On one side of a robot's wrist joint, two thin leads enter through the bearing. A cap must keep that bearing in place and guide the leads. Origin: joint axis at the floor of the forearm's recess, z outward.
- Bearing 15 x 24 x 5 mm, outer face at z -1, in a 24 mm bore. Only its outer ring may be touched; the inner ring is 17.9 mm across.
- A bush in the turning pivot has a flange 16.5 mm across, up to z 0.
- A rubber grommet for a 12 mm hole in a 1.5 mm wall carries the leads; its inner lip is 15 mm across and 1.2 mm thick.
- Recess 41.6 mm across and 3 mm deep, with four M2 inserts on a 32 mm circle at 45°.
- The bearing pushes outward with 10 N.
- Visible; handled by students; 100 yearly.

At 100 a year and 10 N this is a small print in PA12, painted like the shell round it.

A spigot 1 mm long and 23.7 mm across reaches down to the bearing. Its bore is 20 mm, so it presses on the outer ring and clears the inner one by 1 mm all round. The cavity behind it goes up to z 2. The grommet's lip takes 1.2 mm of that, which leaves 0.8 mm above the turning bush.

The outer web is 1.5 mm thick with a 12 mm hole, as the grommet asks, and this makes the cap 3.5 mm thick without its spigot. It stands 0.5 mm out of the recess, with a 1 mm chamfer on the rim. At 40 mm across it leaves 0.8 mm to the recess wall. The M2 heads are 2 mm high and lie flush in counterbores, with 1.5 mm of nylon under them.

The part in FreeCAD (millimetres):

```python
"""Hub cap. Holds the near wrist bearing's outer ring, and the leads' grommet."""

import math

import FreeCAD as App
import Part
from FreeCAD import Vector

GAP = 1
PRINT_PLAY = 0.3
B6802_OUTSIDE, B6802_WIDTH = 24, 5


def ring(pcd, angles):
    return [(pcd / 2 * math.cos(math.radians(a)), pcd / 2 * math.sin(math.radians(a))) for a in angles]


FOUR = range(45, 360, 90)
COLLAR_H = 1.5
WRIST_FORK_Y = 23.5
RECESS_Y, HUB_CAP_R, HUB_CAP_T, HUB_CAP_SCREWS, GROMMET_HOLE, GROMMET_WEB = 30, 20, 3.5, ring(32, FOUR), 12, 1.5
CAP_GRIP = 1.5  # under the heads of the caps' screws, which lie flush
WRIST_Y = WRIST_FORK_Y - GAP
CLEAR = {2: 2.4}


def discs(points, d, z0, z1):
    return [Part.makeCylinder(d / 2, z1 - z0, Vector(x, y, z0)) for x, y in points]


def broken(profile):
    """The corners of a turned profile (r, z), with those given as (r, z, chamfer) broken."""
    points = []
    for before, corner, after in zip(profile[-1:] + profile, profile, profile[1:] + profile[:1]):
        here = Vector(corner[0], 0, corner[1])
        if len(corner) > 2:
            for other in (before, after):
                along = Vector(other[0], 0, other[1]) - here
                points.append(here + along * (corner[2] / along.Length))
        else:
            points.append(here)
    return points


def spin(profile):
    points = broken(profile)
    face = Part.Face(Part.makePolygon(points + points[:1]))
    return face.revolve(Vector(0, 0, 0), Vector(0, 0, 1), 360)


spigot, lip, reach = (B6802_OUTSIDE - PRINT_PLAY) / 2, B6802_OUTSIDE / 2 - 2, WRIST_Y + COLLAR_H + B6802_WIDTH - RECESS_Y
part = spin([
    (lip, reach),
    (spigot, reach, 0.3),
    (spigot, 0),
    (HUB_CAP_R, 0),
    (HUB_CAP_R, HUB_CAP_T, 1),
    (GROMMET_HOLE / 2, HUB_CAP_T),
    (GROMMET_HOLE / 2, HUB_CAP_T - GROMMET_WEB),
    (lip, HUB_CAP_T - GROMMET_WEB),
])
part = part.cut(discs(HUB_CAP_SCREWS, CLEAR[2], 0, HUB_CAP_T))
part = part.cut(discs(HUB_CAP_SCREWS, 4.4, CAP_GRIP, HUB_CAP_T))

result = part
Part.show(result)
```
